Behind the foot of each door, the cabin of a small flying car is open to the rear wheel house. Datum: x forward from mid-wheelbase, z up from the ground, y from the centreline.

- Frame tubes 30 wide have their outer faces at y 405: a pillar from (-405, 368) to (-491, 810), and a stay from (-134, 370) to (-468, 692).
- Screw pilots: (-415, 420), (-481, 760), (-217, 450).
- Threaded inserts at (-472, 711) and (-335, 564) have heads 14 across and 1 high. Outer body panels must land on those heads.
- The door's inner face is at y 407. Its lower rear edge has rounded corners at (-141, 376), (-276, 626) and (-402, 790), the last with a radius of 190, and ends by the pillar at (-486, 798).
- A sill flange ends at z 366, and a pillar panel begins at z 790.
- Keep out spray and stones. Ten a year, for both sides.

The insert heads set the thickness. They stand 1 mm off the tubes and the body panels must land on them, so the liner is a 1 mm sheet. That also leaves 1 mm to the closed door. 5052-H32 resists the spray.

It is a flat laser-cut blank that fits either side when turned over. Over most of its height, its front edge runs some 15 to 35 mm forward of the door's edge, so the shut door covers the joint. At the top the door's edge flattens out and rises to z 796 at the pillar tube. A sheet that ended at z 786 all along, under the pillar panel, would leave a slot there, from the tube forward to x -434: 37 long and up to 10 high into the cabin, open to spray and stones. So ahead of x -484 the top edge steps up to z 810, and the sheet laps the door by at least 13 mm where the slot would be. Its rear edge and the step lie on the pillar tube. Below it stays 2 mm off the sill flange. Above, it stays 4 mm under the pillar panel, and the step is 3 mm ahead of that panel's front edge, which starts at x -487.

Holes of 15 clear the two insert heads by 0.5 all round. Three 4.8 holes take tapping screws, two into the pillar and one into the stay, so the sheet is held near its far corners.

The part in build123d (millimetres):

```python
"""Side liner. Flat, in x and z of the body: it shuts the rear wheel's house off, behind the door's foot."""

import math
from build123d import *

BELT_Z = 790
SILL_FLANGE_Z = 366
PILLAR_LEAN = 11
SIDE_SCREW_Z = 711
SIDE_SCREW_MIDDLE = (-335, 564)
SIDE_SCREW_FRONT = (500, 350)
LINER_T = 1


def pillar_x(z):
    return -487 - (z - BELT_Z) * math.tan(math.radians(PILLAR_LEAN))


SIDE_SCREWS = [(pillar_x(SIDE_SCREW_Z), SIDE_SCREW_Z), SIDE_SCREW_MIDDLE, SIDE_SCREW_FRONT]


def outline(corners):
    """A face through corners (u, v) or (u, v, radius)."""
    radii = [c[2] if len(c) > 2 else 0 for c in corners]
    points, edges, ends = [Vector(c[0], c[1]) for c in corners], [], []
    for a, p, b, r in zip(points[-1:] + points, points, points[1:] + points[:1], radii):
        u, v = (a - p).normalized(), (b - p).normalized()
        half = math.radians(u.get_angle(v)) / 2
        ends.append((p + u * (r / math.tan(half)), p + (u + v).normalized() * (r / math.sin(half) - r), p + v * (r / math.tan(half))))
    for (a, middle, b), following, r in zip(ends, ends[1:] + ends[:1], radii):
        if r:
            edges.append(Edge.make_three_point_arc(a, middle, b))
        if (following[0] - b).length > 1e-6:
            edges.append(Edge.make_line(b, following[0]))
    face = Face(Wire(edges))
    return face if face.normal_at().Z > 0 else -face


def on_slope(point, angle, z):
    """Where a line through point (x, z) that rises forward at angle reaches height z."""
    return Vector(point[0] + (z - point[1]) / math.tan(math.radians(angle)), 0, z)


REAR_STAY_ANGLE = 136
REAR_STAY = SIDE_SCREW_MIDDLE
pillar = lambda z: Vector(pillar_x(z), 0, z)
SIDE_LINER_SCREWS = [pillar(420), pillar(760), on_slope(REAR_STAY, REAR_STAY_ANGLE, 450)]


def sheet(corners, thickness, holes):
    """A flat blank; holes (x, y, diameter)."""
    with BuildPart() as part:
        with BuildSketch():
            add(outline(corners))
            for x, y, diameter in holes:
                with Locations((x, y)):
                    Circle(diameter / 2, mode=Mode.SUBTRACT)
        extrude(amount=thickness)
    return part.part


low, high = SILL_FLANGE_Z + 2, BELT_Z - 4
step_x, top = -484, 810  # ahead of the pillar panel the sheet rises behind the door, whose edge lies above high there
corners = [(pillar_x(low) - 11, low, 5), (-115, low, 3), (-260, 640, 100), (-405, top, 20), (step_x, top, 5), (step_x, high, 3), (pillar_x(high) - 11, high, 5)]

result = sheet(corners, LINER_T, [*((p.X, p.Z, 4.8) for p in SIDE_LINER_SCREWS), *((*p, 15) for p in SIDE_SCREWS[:2])])
```
